- Job: carry the tilt motor of a CNC rotary table on the rear of its gearbox housing, and close the spur gears' oil room there.
- Datum: housing's rear face, tilt axis, worm wheel's mid-plane; z toward the cradle, y up.
- Housing face: y −161 to 105, z −76 to 62. Air port at y 42, z −38.5; breather at y 62, z −4; both take fittings with 13 mm hexagons. A vent opens at y 16, z −52.
- Motor: 88 mm square flange with 5 mm corner chamfers, spigot 80 mm, four M6 on 100 mm, shaft 40 mm long. Its axis is at y −27.25, z 0, 60.75 mm from the worm's.
- Driven gear: 10 to 22 mm inside the housing face.
- Motor guard: seats 26 mm behind the housing face; three of its fixing points are at z 67. Its earth wire is screwed to the plate with an M4 at y 62, z 22.
- Room: base top at y −161; cradle turns beyond z 81.
- Load: 7 N m, 6 kg motor. Coolant outside, oil inside.
- 300 a year.

Two planes set the thickness. The guard needs a seat 26 mm behind the housing, but a motor mounted there would reach only 40 − 26 = 14 mm inside, covering 4 mm of the 12 mm gear. So the motor sits in a pocket 15 mm deep, on an 11 mm floor. The pocket is 122 mm across; the flange's chamfered corners need 118 mm.

The plate is milled from S235, 265.5 × 148 × 26 mm. Loads are small: 7 N m is 7/0.050/4 = 35 N on each motor screw. Position matters more, because it sets the gears' play, so the 80 mm register and the holes for two 8 mm dowels are machined in one set-up. A groove round the register takes an O-ring that keeps the gear oil in at the motor; between plate and housing, liquid gasket does so.

The plate reaches z 72, 10 mm past the housing, so that the guard's three screws pass beside the casting. Its lower edge stays 0.5 mm above the base. Openings of 22 mm clear the air fitting and the breather. Paint protects the outside, but a patch 10 mm across round the M4 earth thread stays bare, since paint there would insulate the earth wire.

CAD program (FreeCAD, mm):

```python
"""Motor plate. x is the brief's y (up), y is its z (toward the cradle); z runs to the rear from the tilt axis, with the housing's face at 124."""

import FreeCAD as App
import Part
from FreeCAD import Vector
from math import cos, radians, sin


def polar(r, angle):
    return r * cos(radians(angle)), r * sin(radians(angle))


def circle(d, count, start=0):
    return [polar(d / 2, start + 360 * k / count) for k in range(count)]


AXIS_HEIGHT = 190
DOWEL_SLIP = 8.03
RUN_OUT = 2  # pitches of drilled hole under a thread
BOX_REAR = -76
BOX_END = 124
MODULE = 2
WHEEL_TEETH = 72
WORM_PITCH_D = 32
CENTRES = (MODULE * WHEEL_TEETH + WORM_PITCH_D) / 2
SPUR_MODULE = 1.5
PINION_TEETH = 36
GEAR_TEETH = 45
SPUR_CENTRES = SPUR_MODULE * (PINION_TEETH + GEAR_TEETH) / 2
MOTOR_FACE = 135
MOTOR_SPIGOT = 80
MOTOR_CIRCLE = 100
MOTOR_GLAND = (84, 1.15)
PORTS = (42, -38.5), (16, -52), (62, -4)  # in the end of housing: brake air, the springs' vent, oil breather
BASE_LEFT = -262
BASE_HALF = 150
BASE_T = 29
WHEEL_X = BASE_LEFT - BOX_REAR
HOUSING_TOP = 105
HOUSING_SOLE = BASE_T - AXIS_HEIGHT
END_SCREWS, END_PINS = [(-105, -58), (-145, 36), (88, -58), (88, 45)], [(-70, -58), (60, 45)]
MOTOR_PLATE_END, MOTOR_PLATE_SIDE, MOTOR_POCKET = BASE_HALF, 72, 122
CORNER_R = 2
BAR_THREADS = [(z, -119) for z in (60, 110, 260)]
EAVES_HOLES = [(287, x) for x in (-225, -165)]
MOTOR_CENTRE = (SPUR_CENTRES - CENTRES, 0)


def rod(d, low, high, at=(0, 0)):
    return Part.makeCylinder(d / 2, high - low, Vector(at[0], at[1], low))


def holes(points, top, d, depth, pitch=0, seat=None):
    runs = [seat] if seat else []
    runs.append((d, depth))
    if pitch:
        runs.append((d - pitch, depth + RUN_OUT * pitch))
    tools = []
    for point in points:
        start = 0
        for width, end in runs:
            tools.append(rod(width, top - end, top - start, point))
            start = end
    return tools


def motor_seat_holes(pins, ports, top):
    """Motor threads, dowel holes, and the ways to the ports."""
    (u, v), (air, vent, breather) = MOTOR_CENTRE, ports
    threads = [(u + x, v + y) for x, y in circle(MOTOR_CIRCLE, 4, 45)]
    return (holes(threads, MOTOR_FACE, 6, MOTOR_FACE - BOX_END)
            + holes(pins, top, DOWEL_SLIP, top - BOX_END)
            + holes([air, breather], top, 22, top - BOX_END)
            + holes([vent], top, 5, top - BOX_END))


def sunk_holes(screws, top):
    return holes(screws, top, 9, top - BOX_END, seat=(14, top - MOTOR_FACE))


PLATE_EARTH = holes([(62, 22)], MOTOR_PLATE_END, 4, 9, 0.7)
MOTOR_PLATE_HOLES = (motor_seat_holes(END_PINS, PORTS, MOTOR_PLATE_END)
                     + sunk_holes(END_SCREWS, MOTOR_PLATE_END)
                     + holes([(z - AXIS_HEIGHT, x - WHEEL_X) for z, x in EAVES_HOLES], MOTOR_PLATE_END, 5, 12, 0.8)
                     + holes([(z - AXIS_HEIGHT, x - WHEEL_X) for z, x in BAR_THREADS], MOTOR_PLATE_END, 5.5, MOTOR_PLATE_END - BOX_END))

left = HOUSING_SOLE + 0.5
part = Part.makeBox(HOUSING_TOP - left, MOTOR_PLATE_SIDE - BOX_REAR, MOTOR_PLATE_END - BOX_END,
                    Vector(left, BOX_REAR, BOX_END))
part = part.makeFillet(CORNER_R, [e for e in part.Edges if e.BoundBox.ZLength > 1])

motor_seat = [rod(MOTOR_SPIGOT, BOX_END, MOTOR_FACE, MOTOR_CENTRE),
              rod(MOTOR_GLAND[0], MOTOR_FACE - MOTOR_GLAND[1], MOTOR_FACE, MOTOR_CENTRE),
              rod(MOTOR_POCKET, MOTOR_FACE, MOTOR_PLATE_END, MOTOR_CENTRE)]
for tool in motor_seat + MOTOR_PLATE_HOLES + PLATE_EARTH:
    part = part.cut(tool)

result = part.removeSplitter()
Part.show(result)
```
